- Joins a spraying drone's cross beam to its side rail and carries a folding rotor arm.
- Datum: on the beam's axis; x outward along it, y toward the rail.
- Beam: box 40 (y) x 60 (z) mm, ending at x -57; two M6 bolts along z at x -97 and -72, y -9. Their heads, nuts or a landing bracket seat at z ±34.
- Rail: box 30 x 45 mm centred on x -40. Its end lies on the plane y 23.4, and it runs off 27.2° toward -z. Two M6 bolts cross it 17 and 42 mm along.
- Arm: points 40° from x toward -y and stops on a face through the datum. Hinge pin 12 mm along z at (33.6, 21.4); knuckle 53.8 mm high. Latch lever 50 mm high, on a 6 mm pin at (-18.3, -34.3).
- Cables pass from beam and rail to the arm through a rubber grip, 33 x 41 x 5 mm, seated at x -19.
- Load: 400 N upward, 685 mm out.
- 40,000 a year, outdoors.

The arm brings 400 x 0.685 = 274 N m into a piece that must also hold two box sections at an odd angle. I forge it in 6061-T6, then machine and anodise it; at 40,000 a year the dies save most of the milling.

The die parts at mid-height, with 3° of draft both ways. A 54 mm slot takes the knuckle and leaves two 7 mm ears. If the pin took the whole moment, each ear would see 274,000 / 61 = 4.5 kN, or 53 MPa on 12 x 7 mm. The broad stop face relieves it further.

The beam enters a socket 55 mm deep, with 0.3 mm of play for adhesive, and is bolted through. The rail sits between two cheeks that follow its slope, spot-faced for the bolts. Behind the arm's mouth the body is hollow, and a 24 x 42 mm window lets the rail's cables in. A narrower throat gives the rubber grip its seat.

CAD program (build123d, mm):

```python
"""Left corner."""

import functools
import math
from build123d import *

DRAFT = 1
DIE_DRAFT = 3
CANT = 10
SWEEP = 40
CORNER_X, REAR_BEAM, FRONT_BEAM = 180, (-286, 367), (228, 504)
BEAM_W, BEAM_H, BEAM_R = 40, 60, 7
RAIL_X = 140
RAIL_W = 30
RAIL_H = 45
CORNER_W, CORNER_H, CORNER_BACK, SOCKET_DEPTH, SOCKET_PLAY = 48, 68, -112, 55, 0.3
BEAM_BOLTS = [(-97, -9), (-72, -9)]
RAIL_SEAT, RAIL_BOLTS, CHEEK_REACH, CHEEK_T, CHEEK_FACE = 23.4, (17, 42), 72, 8, 20.5
CORNER_WINDOW, MOUTH, THROAT, CHAMBER, CHAMBER_END = (24, 42, 6.5), (32, 40, 12), (26, 34, 10.5), (37, 57, 10.5), -22
GRIP_SEAT = -19
FRAME_HOLE = 6.2
PIN_AT = (12, 38)
PIN_D = 12
EAR_GAP = 54
LEVER_AT = (8, -38)
LEVER_PIN = 6
LEVER_SEAT = LEVER_PIN - 0.03


def point(frame, x=0, y=0, z=0):
    return (frame * Pos(x, y, z)).position


SIDES = (1, -1)
rear_beam, front_beam = (Pos(0, *at) * Rot(-CANT, 0, 0) for at in (REAR_BEAM, FRONT_BEAM))
rail_run = point(front_beam, y=-RAIL_SEAT) - point(rear_beam, y=RAIL_SEAT)
RAIL_RISE = math.degrees(math.atan2(rail_run.Z, rail_run.Y))
RAIL_MITRE = RAIL_RISE + CANT
rail_in_corner = Pos(RAIL_X - CORNER_X, RAIL_SEAT, 0) * Rot(RAIL_MITRE, 0, 0)
CHEEK_BOLTS = [tuple(point(rail_in_corner, y=y))[1:] for y in RAIL_BOLTS]
hinge_in_corner = Rot(0, 0, -SWEEP)


def oblong(w, h, r=0, places=((0, 0),)):
    with BuildSketch() as sketch:
        with Locations(*places):
            RectangleRounded(w, h, r) if r else Rectangle(w, h)
    return sketch.sketch


def discs(d, places=((0, 0),)):
    with BuildSketch() as sketch:
        with Locations(*places):
            Circle(d / 2)
    return sketch.sketch


def belt(circles):
    """The outline drawn tight round circles (x, y, r), which are listed anticlockwise."""
    runs = []
    for (x0, y0, r0), (x1, y1, r1) in zip(circles, circles[1:] + circles[:1]):
        a = math.atan2(y1 - y0, x1 - x0) - math.acos((r0 - r1) / math.hypot(x1 - x0, y1 - y0))
        out = Vector(math.cos(a), math.sin(a))
        runs.append((Vector(x0, y0) + out * r0, Vector(x1, y1) + out * r1))
    with BuildSketch() as sketch:
        with BuildLine():
            for (a, b), (c, _) in zip(runs, runs[1:] + runs[:1]):
                Line(a, b)
                TangentArc(b, c, tangent=b - a)
        make_face()
    return sketch.sketch


def pad(sketch, z0, z1, draft=0, on=Plane.XY, mode=Mode.ADD):
    """Extrudes a sketch on a plane from z0 to z1; with draft it narrows toward z1."""
    solids = extrude(sketch, abs(z1 - z0), dir=(0, 0, 1), mode=Mode.PRIVATE).solids()
    if draft:
        solids = [s.draft(s.faces() - s.faces().filter_by(Plane.XY), Plane.XY, draft) for s in solids]
    add([on.offset(z0).location * (s if z1 > z0 else s.mirror(Plane.XY)) for s in solids], mode=mode)


def pocket(sketch, z0, z1, draft=0, on=Plane.XY):
    pad(sketch, z0, z1, draft, on, Mode.SUBTRACT)


def parted(sketch, below, above, z=0, draft=DRAFT, on=Plane.XY):
    """Extrudes a sketch both ways from a parting line at z, with draft."""
    for end in (below, above):
        pad(sketch, z, end, draft, on)


def holes(d, places, z0, z1, on=Plane.XY):
    pocket(discs(d, places), z0, z1, on=on)


stop_face = Plane(hinge_in_corner * Plane.YZ.location)


def cheek_block():
    with BuildPart() as block:
        parted(oblong(RAIL_W + 2 * CHEEK_T, CHEEK_REACH - 10, 6, [(RAIL_X - CORNER_X, (CHEEK_REACH + 10) / 2)]), -CORNER_H / 2, 50, draft=DIE_DRAFT)
    return block.part


@functools.cache
def corner_forging():
    w, h = CORNER_W / 2, CORNER_H / 2
    pin, latch = point(hinge_in_corner, *PIN_AT), point(hinge_in_corner, *LEVER_AT)
    with BuildPart() as cheeks:
        add(cheek_block())
        pad(oblong(200, 300), 0.5 - RAIL_H / 2, RAIL_H / 2 - 0.5, on=Plane(rail_in_corner), mode=Mode.INTERSECT)
    with BuildPart() as piece:
        for plan in (oblong(-CORNER_BACK - 12, 2 * w, 5, [(CORNER_BACK / 2 - 6, 0)]), belt([(-40, -14, 6), (latch.X, latch.Y, 10), (pin.X, pin.Y, 15), (-16, 15, 6)])):
            with BuildPart() as lump:
                parted(plan, -h, h, draft=DIE_DRAFT)
                fillet([edge for face in lump.faces().filter_by(Plane.XY) for edge in face.edges()], 2.5)
        add(cheeks.part)
    return piece.part


@functools.cache
def make_right_corner():
    cheek_x = RAIL_X - CORNER_X
    with BuildPart() as piece:
        add(corner_forging())
        pocket(oblong(BEAM_W + SOCKET_PLAY, BEAM_H + SOCKET_PLAY, BEAM_R - 0.5), CORNER_BACK, CORNER_BACK + SOCKET_DEPTH, on=Plane.YZ)
        pocket(oblong(*CHAMBER), CORNER_BACK, CHAMBER_END, on=Plane.YZ)
        pocket(oblong(*MOUTH), 30, GRIP_SEAT, on=Plane.YZ)
        pocket(oblong(*THROAT), GRIP_SEAT, CHAMBER_END, on=Plane.YZ)
        pocket(oblong(200, EAR_GAP), 0, 40, on=stop_face)
        pocket(oblong(200, EAR_GAP), CORNER_W / 2 + 0.2, 60, on=Plane.XZ)
        pocket(oblong(100, EAR_GAP, places=[(36, 0)]), -CORNER_W / 2 - 0.2, -60, on=Plane.XZ)
        pocket(oblong(RAIL_W + SOCKET_PLAY, 200, places=[(cheek_x, 0)]), -RAIL_SEAT, -100, on=Plane.XZ)
        pocket(oblong(*CORNER_WINDOW, [(cheek_x, 0)]), -16, -30, on=Plane.XZ)
        for s in SIDES:
            holes(14, CHEEK_BOLTS, cheek_x + s * CHEEK_FACE, cheek_x + s * (CHEEK_FACE + 4), on=Plane.YZ)
        holes(FRAME_HOLE, CHEEK_BOLTS, cheek_x - 25, cheek_x + 25, on=Plane.YZ)
        holes(FRAME_HOLE, BEAM_BOLTS, -CORNER_H, CORNER_H)
        holes(PIN_D, [PIN_AT], -CORNER_H, CORNER_H, on=Plane(hinge_in_corner))
        holes(LEVER_SEAT, [LEVER_AT], -CORNER_H, CORNER_H, on=Plane(hinge_in_corner))
    return piece.part


part = make_right_corner()
about = Plane.XY

with BuildPart() as piece:
    add(part)
    mirror(about=about, mode=Mode.REPLACE)

result = piece.part
```
